A sprinkler's head turns in this fixed bearing, which screws into the stand and also carries two arc stops. Taking the stand's top face as datum, the stand has a female 1/2-14 NPSM thread 17 mm deep and a 25.6 mm wide O-ring seat that must be covered; a 12.9 mm stem runs through, with nylon thrust washers bearing 15 mm below the datum (18 mm across) and 19 mm above it (22 mm across). Two sprung wire rings of 17 mm bore, each 4.6 mm tall, must grip at 9.3 and 15.3 mm up, turn by hand and never wander along. Gritty water at up to 8.3 bar lifts the stem with at most 210 N; 100,000 a year.

The stem needs a bearing that water does not rust and that stays square to its end faces. I turn it from free-cutting C360 brass.

Starting from 27 mm hexagon bar gives the spanner flats without milling. Left 6 mm high, the hexagon also covers the 25.6 mm O-ring seat. Below it are a relief and the half-inch thread, ending 15 mm down, where the lower washer bears. On that face 210 N spreads over about 119 mm², or 1.8 MPa.

The bore is 13 mm for the 12.9 mm stem. It runs the full 34 mm, so 0.1 mm of clearance lets the head lean very little.

Above the hexagon the sleeve is 18 mm across, with two grooves 17 mm across and 4.8 mm wide. Each holds a 4.6 mm ring with 0.2 mm to spare, and the lands beside them stop the rings from creeping up or down. Under the grooves 2 mm of wall remains.

The model, in CadQuery:

```python
"""Bearing sleeve."""

import math

import cadquery as cq

HEAD_THREAD = 20.9
SLEEVE_END, SLEEVE_RELIEF, SLEEVE_NECK, SLEEVE_AF, SLEEVE_HEX, SEAT_D, SLEEVE_TOP = -15, 3.8, 18.4, 27, 6, 17, 19
SLEEVE_BORE = 13
COLLARS = ((9.3, 88), (15.3, -103))  # the wire rings: height of the middle, and an angle round z that the sleeve does not use
GROOVE_W, LAND_D = 4.8, 18  # the collars' grooves


def turned(*outline):
    """A solid of revolution about z from (diameter, z) corners."""
    return (
        cq.Workplane("XZ")
        .polyline([(d / 2, z) for d, z in outline])
        .close()
        .revolve(360, (0, 0, 0), (0, 1, 0))
    )


def make_ring(outer, inner, height):
    return cq.Workplane("XY").circle(outer / 2).circle(inner / 2).extrude(height)


SLEEVE_LOW = [(HEAD_THREAD - 3, SLEEVE_END), (HEAD_THREAD, SLEEVE_END + 1.5), (HEAD_THREAD, -SLEEVE_RELIEF), (SLEEVE_NECK, -SLEEVE_RELIEF), (SLEEVE_NECK, 0)]
SLEEVE_CORNERS = SLEEVE_AF + 5
SLEEVE_HIGH = [(SLEEVE_CORNERS, SLEEVE_HEX - 1.5), (SLEEVE_AF - 1, SLEEVE_HEX), (LAND_D, SLEEVE_HEX), (LAND_D, SLEEVE_TOP - 0.5), (LAND_D - 1, SLEEVE_TOP)]

sleeve = turned((SLEEVE_BORE, SLEEVE_END), *SLEEVE_LOW, (SLEEVE_CORNERS, 0), *SLEEVE_HIGH, (SLEEVE_BORE, SLEEVE_TOP))
for z, _ in COLLARS:
    sleeve = sleeve.cut(make_ring(SLEEVE_AF, SEAT_D, GROOVE_W).translate((0, 0, z - GROOVE_W / 2)))
hexagon = cq.Workplane("XY").polygon(6, SLEEVE_AF / math.cos(math.pi / 6)).extrude(SLEEVE_TOP, both=True)
sleeve = sleeve.intersect(hexagon)

result = sleeve
```
